When a fuse link operates, this pin shoots out and trips a switch. It moves once, perhaps after 20 years at rest.

Distances are inward from the link's end face.
1. At rest the pin stays below the face, under a foil seal. It leaves through a 12 mm hole.
2. It slides in a washer of 10.2 mm bore, whose inner face is at 3.2 mm, and in a housing bore of 13 mm that ends at 39.75 mm.
3. It travels 30 mm, then stops on the washer and must not come out.
4. A spring, 8 mm across, pushes it from inside with 60 N as it starts and 26 N when out.
5. The spring acts through an insulator whose flange, 8 mm across, meets the pin at 6 mm. A spigot, 6.24 mm across and 3 mm long, stands ahead of the flange.
6. The pin must not rust or stick. 30,000 a year.

Free sliding after years at rest favours plated brass on a brass or steel guide. Free-cutting bar lets shank and flange be turned in one chucking, with the bore drilled from the rear.

The shank is 10 mm across, with 0.1 mm a side in the washer. The nose rests 1.5 mm below the end face, so after 30 mm it stands 28.5 mm out. A rear flange, 12.7 mm across and 4 mm long, guides the pin in the housing and stops it on the washer. These needs set the length: 1.7 + 30 + 4 = 35.7 mm.

An 8.4 mm bore lets the spring sit inside the pin, which saves length and leaves a 0.8 mm wall. The bore ends on a ledge that takes the insulator's push. Beyond it, a 6.4 mm pocket, 3 mm deep, receives the spigot with room for adhesive. The nose stays closed, 1.5 mm thick. Both end edges are chamfered.

The part in build123d (millimetres):

```python
"""Striker pin.

z runs outward from the nose, which rests 1.5 below the link's end face. Each _z is measured from the middle of the link.
"""

from build123d import *

body_l = 291.5
contact_l = 34
cap_t = 1
travel, pin_r, pin_bore, pin_recess, pin_chamfer = 30, 5, 8.4, 1.5, 0.5
flange_r, flange_l, nose_l, pocket_d, pocket_l = 6.35, 4, 4.5, 6.4, 3
lip_t = 0.5
mouth_gap = 0.5
washer_t = 1.2
end_z = body_l / 2 + contact_l
washer_z = end_z - cap_t - mouth_gap - lip_t - washer_t
nose_z = end_z - pin_recess
pin_l = nose_z - washer_z + travel + flange_l


def half_section(*corners):
    """A sketch to revolve about z, through corners (r, z) or (r, z, fillet)."""
    with BuildSketch() as sketch:
        Polygon(*[c[:2] for c in corners], align=None)
        for r, z, size in [c for c in corners if len(c) == 3]:
            fillet(sketch.vertices().sort_by_distance((r, z, 0))[0], size)
    return Plane.XZ * sketch.sketch


with BuildPart() as pin:
    revolve(half_section((0, 0), (pin_r, 0), (pin_r, flange_l - pin_l), (flange_r, flange_l - pin_l),
                         (flange_r, -pin_l), (0, -pin_l)), Axis.Z)
    rims = pin.edges().filter_by(GeomType.CIRCLE).sort_by(Axis.Z)
    chamfer([rims[0], rims[-1]], pin_chamfer)
    with Locations((0, 0, -pin_l)):
        Hole(pin_bore / 2, pin_l - nose_l)
        Hole(pocket_d / 2, pin_l - nose_l + pocket_l)

result = pin.part
```
